- Datum: the axis of a gripper jaw's first link pin; x away from the other jaw, y forward, z up from the jaw's lower plate.
- The part holds the upper ends of the jaw's two pins and ties them to the finger, so the pins don't stand free.
- Pins: 5.96 mm shoulders at (0, 0) and (22, −22). Their 10 mm heads bear at z 30. A 10 mm sleeve on the second pin ends at z 27.
- Finger: top at z 27, x −23 to −7, y 13 to 60, with holes for 2.9 mm thread-forming screws at (−15, 20) and (−15, 36).
- The gripping face is at x −25; nothing may reach past it.
- A link turns on the first pin, up to z 26.75.
- The gripper's fixed lid also lies at z 27 to 30. When the left jaw is fully open, the lid's nearest corner is rounded to a 10 mm radius about (3.1, −29).
- Loads, in the plane: up to 370 N at the first pin, 100 N at the second.
- Left and right jaws mirror each other. Four a year in all.

Between the finger's top and the pin heads there are 3 mm, so this is a flat 3 mm plate. The link below it keeps 0.25 mm of play.

5052-H32 is enough: 370 N on a 6 × 3 mm pin seat press with 21 MPa. The outline is laser-cut. The two pin holes are then reamed to 6.05 mm, because play here lets the fingertips wander.

The part between the pins is 13 mm wide. That leaves 3.5 mm of metal beside each hole and carries the whole 10 mm head. It also clears the lid's corner by 1.8 mm when the left jaw is fully open, so it can't grow much wider. From the first pin a tongue, narrowing to 14 mm, runs forward on the finger to y 42 and takes two screws through 3.4 mm holes. It stops at x −22, 3 mm behind the gripping face.

Nothing is countersunk or bent, so the strap can be turned over, and one cut shape serves both jaws.

The part in FreeCAD (millimetres):

```python
"""Jaw strap."""

import math

import FreeCAD as App
import Part
from FreeCAD import Vector

Z = Vector(0, 0, 1)

CLEAR = {2.5: 2.9, 3: 3.4, 4: 4.5, 5: 5.5, 6: 6.6, 8: 9, 10: 11}  # clearance holes
IDLER_OFFSET = 22
LID_T = 3
FINGER_SCREWS = [Vector(-15, y, 0) for y in (20, 36)]


def outline(corners, z, length):
    """A plate from z up through corners (u, v), or (u, v, radius) where they are rounded."""
    points = [Vector(c[0], c[1], z) for c in corners]
    plate = Part.Face(Part.makePolygon(points + points[:1])).extrude(Z * length)
    for u, v, radius in (c for c in corners if len(c) == 3 and c[2]):
        middle = Vector(u, v, z + length / 2)
        edges = [e for e in plate.Edges if e.CenterOfMass.distanceToPoint(middle) < 1e-4]
        plate = plate.makeFillet(radius, edges)
    return plate


def slot(start, end, d, length):
    """A plate with round ends of diameter d about start and end."""
    along = (end - start).normalize() * (d / 2)
    side = Z.cross(along)
    wire = Part.Wire([
        Part.LineSegment(start - side, end - side).toShape(),
        Part.Arc(end - side, end + along, end + side).toShape(),
        Part.LineSegment(end + side, start + side).toShape(),
        Part.Arc(start + side, start - along, start - side).toShape(),
    ])
    return Part.Face(wire).extrude(Z * length)


def holes(d, depth, mouths, way=Z):
    return [Part.makeCylinder(d / 2, depth, p, way) for p in mouths]


def make_jaw_strap():
    """Ties the heads of a jaw's two pins to each other and to the finger.

    z = 0 is the middle of its thickness, 28.5 over the jaw's lower plate."""
    pins = [Vector(0, 0, -LID_T / 2), Vector(IDLER_OFFSET, -IDLER_OFFSET, -LID_T / 2)]
    strap = slot(pins[0], pins[1], 13, LID_T)
    strap = strap.fuse(outline([(-22, 42, 3), (-22, 12, 6), (-4, -5), (6, 0), (-8, 42, 3)],
                               -LID_T / 2, LID_T)).removeSplitter()
    strap = strap.cut(holes(6.05, LID_T, pins))
    strap = strap.cut(holes(CLEAR[3], LID_T, [p - Z * (LID_T / 2) for p in FINGER_SCREWS]))
    return strap


result = make_jaw_strap()
Part.show(result)
```
